Two ball bearings share one straight bore in a plastic block and must be held 7 mm apart. Design the piece between them.

The bearings are 15 x 28 x 7 mm, sealed on both sides, and the bore is pressed onto their 28 mm outside, 0.09 mm under size. Their inner rings measure 19.2 mm outside and turn with a 15 mm journal that passes through the gap; the outer rings stand still. The axle rocks about 20 degrees each way. When the rover's wheel is pulled outward, 60 N passes from one outer ring to the other. The piece must drop into the bore by hand and stay centred there without touching anything that turns. Ten a year.

Only the outer rings may be touched, so this is a ring that bears near its rim. It is 27.8 mm outside: 0.1 mm loose in the 27.91 mm bore, enough to slide in and still be centred by it. The 16 mm hole clears the journal by 0.5 mm all round.

Both faces are sunk 0.5 mm inside a 24 mm circle. Without that, a flat face would rub the inner rings and could press on the seals, which stand still with the outer rings. What remains is a land 1.4 mm wide between the recess and the edge chamfer, and 60 N on it is about 0.5 MPa.

Length matters most, since it sets the bearings' spacing: 7 mm, with parallel faces. I turn it from 6061 bar.

The part in CadQuery (millimetres):

```python
"""Pivot spacer."""

import cadquery as cq

RAIL = 20
ROCKER_BEARING = (15, 28, 7)  # 6902: bore, outside, width
RING_PLAY = 0.2
RING_RELIEF = 0.5
SHOULDER = 4
BLOCK_LIP = 2
BLOCK_BOSS = 3
LEAD_IN = 0.5


def spacer_sizes(bearing, stack):
    """Outside, relief, bore and length of the ring between two bearings' outer rings."""
    bore, outside, width = bearing
    return outside - RING_PLAY, outside - SHOULDER, bore + 1, stack - 2 * width


def spacer_ring(bearing, stack):
    """The seat centres it, clear of the journal; its faces are relieved, clear of the inner rings."""
    outside, relief, hole, length = spacer_sizes(bearing, stack)
    return (
        cq.Workplane("XY")
        .circle(outside / 2)
        .extrude(length)
        .edges("%CIRCLE")
        .chamfer(LEAD_IN)
        .faces(">Z")
        .workplane()
        .hole(hole)
        .faces("<Z")
        .workplane()
        .circle(relief / 2)
        .cutBlind(-RING_RELIEF)
        .faces(">Z")
        .workplane()
        .circle(relief / 2)
        .cutBlind(-RING_RELIEF)
    )


result = spacer_ring(ROCKER_BEARING, RAIL - BLOCK_LIP + BLOCK_BOSS)
```
